Some carts stand over their towing vehicle, with a frame that hangs down towards its deck. Two posts at the deck's rear corners keep that frame between them.

- Each post stands on 3 mm steel sheet over an 11 mm hole. An M10 × 20 screw comes up from below.
- The hole centres are 416 mm apart. The frame is 250 mm wide and needs at least 330 mm clear between the posts, so that it can come in off-centre.
- The frame's lowest edge is 15 mm above the deck, and the cart's underside is 100 mm above it.
- The frame may press a post outwards with 320 N, at any height.
- Outwards from the hole, the deck stays flat for only 9 mm before its edge rounds off.
- Carts rub on the posts daily.
- 300 a year.

Rubbing would soon wear paint through, so the post is bare stainless steel. Grade 303 cuts freely, and the whole shape is turned from bar and polished.

At 70 mm diameter the pair leaves 416 − 70 = 346 mm for the frame. The main body ends 53 mm above the deck, so it overlaps the frame by 38 mm and stays well under the cart. A 3 mm chamfer breaks the upper edge. The foot is stepped in to 61 mm for its lowest 3 mm, and a small 18 mm boss tops the post.

The short flat outside the hole decides the fastening. A push of 320 N at 53 mm tips the post about an edge only 9 mm from the screw, which pulls it with 320 × 53 / 9 = 1.9 kN. An M10 screw clamps with far more. The thread is 22 mm deep, and the screw uses 17 mm of it.

The model, in CadQuery:

```python
"""Post."""

import cadquery as cq

POST_D = 70
POST_H = 53
POST_THREAD = 22
COARSE = {3: 0.5, 4: 0.7, 5: 0.8, 6: 1, 8: 1.25, 10: 1.5, 12: 1.75}


def tapped(d, depth):
    """What tap drill and tap take out of a blind hole that runs from z = 0 down."""
    core, drilled = d - COARSE[d], depth + 3 * COARSE[d]
    return (
        cq.Workplane("XZ")
        .polyline([
            (0, 0),
            (d / 2, 0),
            (d / 2, -depth),
            (core / 2, -depth),
            (core / 2, -drilled),
            (0, -drilled - 0.18 * core),
        ])
        .close()
        .revolve(360, (0, 0), (0, 1))
    )


foot = cq.Workplane("XY").circle((POST_D - 9) / 2).extrude(3)
body = (
    cq.Workplane("XY", origin=(0, 0, 3))
    .circle(POST_D / 2)
    .extrude(POST_H - 3)
    .faces("<Z").edges().chamfer(1.5)
    .faces(">Z").edges().chamfer(3)
)
spigot = (
    cq.Workplane("XY", origin=(0, 0, POST_H))
    .circle(18 / 2)
    .extrude(2)
    .faces(">Z").edges().chamfer(1)
)

post = (
    body.union(foot)
    .union(spigot)
    .cut(tapped(10, POST_THREAD).rotate((0, 0, 0), (1, 0, 0), 180))
)

result = post
```
